- Front body of a portable car charger's supply plug: IEC 60309-2, 32 A, 230 V, 2P+E, 6 h. It guides the plug into the outlet and holds the pins.
- Datum: plug axis, z 0 at the mouth, z toward the lead; earth at 90°.
- Outlet: shroud 57.3 mm outside, 49.7 mm inside, 45 mm deep; key 6×3 mm at 90°.
- Pins on a 25 mm circle: 8 mm at 90°, 6 mm at 210° and 330°. Their 14 mm hexagon collars start at z 54.
- Pin carrier: its face lies at z 56, behind the collars, with one 2.9 mm screw on the axis.
- Grip: internal thread M50×1.5, butting at z 50, 67 mm across; a 2.2 mm locking screw enters at 90°, 30.2 mm off the axis.
- Lead's pull: 100 N, through that thread.
- IP44, -30 to +50 °C. Yearly: 20,000.

The standard fixes the face that enters the outlet; what remains is how to hold the pins and join the grip. Glass-filled, flame-retardant polyamide keeps the pins in place beside 32 A joints, and moulding gives the face and thread in one piece. The shroud's bore tapers by about 0.5° so that it leaves the mould.

- **Pins:** hollow posts rise from the 2.5 mm floor to z 54, where the collars rest. Each pin is thus guided over 54 - 45 = 9 mm, in a hole 0.1 mm larger than itself at z 45. The floor alone would guide it over 2.5 mm.
- **Carrier:** a central post takes the screw that clamps all three collars. It ends at z 55.7, 0.3 mm short of the collars' backs, which leaves the screw a gap to draw up. A post that ended level with them, at z 56, would have none: moulded slightly high, it would stop the carrier first and leave the pins with end play.
- **Grip:** it screws onto a 10 mm long threaded spigot and butts on a 68 mm flange.
- **Locking screw:** the flange is only 4 mm thick. The screw's hole is 8 mm deep because it lies in line with the key and runs on into the key's root.

The part in build123d (millimetres):

```python
"""Plug shroud."""

from math import radians, tan
from build123d import *

BOSS = 6
PILOT = 2.45
SHROUD_D, SHROUD_BORE, SHROUD_L, KEY_W, KEY_H, PIN_CIRCLE, PIN_D, EARTH_PIN_D = 57.3, 49.7, 45, 6, 3, 25, 6, 8
SHROUD_STEP, PIN_ANGLES = 12.5, {"PE": 90, "N": 210, "L": 330}
PLUG_FLANGE_R = 34
PLUG_SEAM = 50
GRIP_THREAD = 50
SPIGOT_END = 60
PLUG_WALL = 2.5
PIN_COLLAR = (54, 56)
PIN_FLATS = 14
CARRIER_GAP = 0.3  # between the central post and the carrier, so that the screw clamps the collars
GRIP_SCREW = (0, 30.2)
PINS = {pole: Rot(0, 0, angle) * Pos(PIN_CIRCLE / 2, 0) for pole, angle in PIN_ANGLES.items()}
FLIP = Rot(180, 0, 0)
ON_BASE = (Align.CENTER, Align.CENTER, Align.MIN)
CUT = Mode.SUBTRACT


def level(z):
    return Plane.XY.offset(z)


def post(spots, d, root, tip, draft=0.0, mode=Mode.ADD):
    """Round posts along z, d across at the tip and wider toward the root."""
    h = abs(tip - root)
    with Locations(*spots), Locations(Pos(0, 0, root) * (FLIP if tip < root else Pos())):
        if draft:
            Cone(d / 2 + h * tan(radians(draft)), d / 2, h, align=ON_BASE, mode=mode)
        else:
            Cylinder(d / 2, h, align=ON_BASE, mode=mode)


def bore(spots, d, mouth, floor, draft=0.0):
    post(spots, d, mouth, floor, draft, CUT)


def drafted(sketch, tip, draft, mode=Mode.ADD):
    """A level sketch extruded up or down to z = tip, narrowing by the draft."""
    for face in sketch.faces():
        root = face.center().Z
        prism = extrude(face, abs(tip - root), taper=draft, mode=Mode.PRIVATE)
        add(prism if tip > root else prism.mirror(level(root)), mode=mode)


def turned(*points, mode=Mode.ADD):
    """A profile of (radius, z) revolved about z."""
    with BuildSketch(Plane.XZ) as profile:
        Polygon(*points, align=None)
    revolve(profile.sketch, Axis.Z, mode=mode)


outer, inner, floor, spigot = SHROUD_D / 2, SHROUD_BORE / 2, SHROUD_L + PLUG_WALL, GRIP_THREAD / 2
with BuildPart() as shroud:
    turned((0, SHROUD_L), (inner - 0.2, SHROUD_L), (inner + 0.2, 0), (outer - 1, 0), (outer - 0.3, 1),
           (outer - 0.15, SHROUD_STEP), (outer - 0.05, SHROUD_STEP), (outer + 0.3, SHROUD_L + 0.3), (outer + 1, SHROUD_L + 1),
           (PLUG_FLANGE_R - 0.8, SHROUD_L + 1), (PLUG_FLANGE_R, SHROUD_L + 1.8), (PLUG_FLANGE_R, PLUG_SEAM), (spigot, PLUG_SEAM),
           (spigot, SPIGOT_END), (spigot - 2.3, SPIGOT_END), (spigot - PLUG_WALL, floor), (0, floor))
    with BuildSketch(level(SHROUD_L + 2)) as key, Locations((0, outer + KEY_H - 2.3)):
        RectangleRounded(KEY_W + 0.4, 5, 2)
    drafted(key.sketch, 1, 0.5)
    bore([GRIP_SCREW], 1.75, PLUG_SEAM, PLUG_SEAM - 8, 0.5)
    for pole, place in PINS.items():
        post([place], PIN_FLATS - 2.4, floor, PIN_COLLAR[0], 0.5)
        bore([place], (EARTH_PIN_D if pole == "PE" else PIN_D) + 0.1, PIN_COLLAR[0], SHROUD_L, 0.5)
    post([(0, 0)], BOSS, floor, PIN_COLLAR[1] - CARRIER_GAP, 0.5)
    bore([(0, 0)], PILOT, PIN_COLLAR[1], floor)

result = shroud.part
```
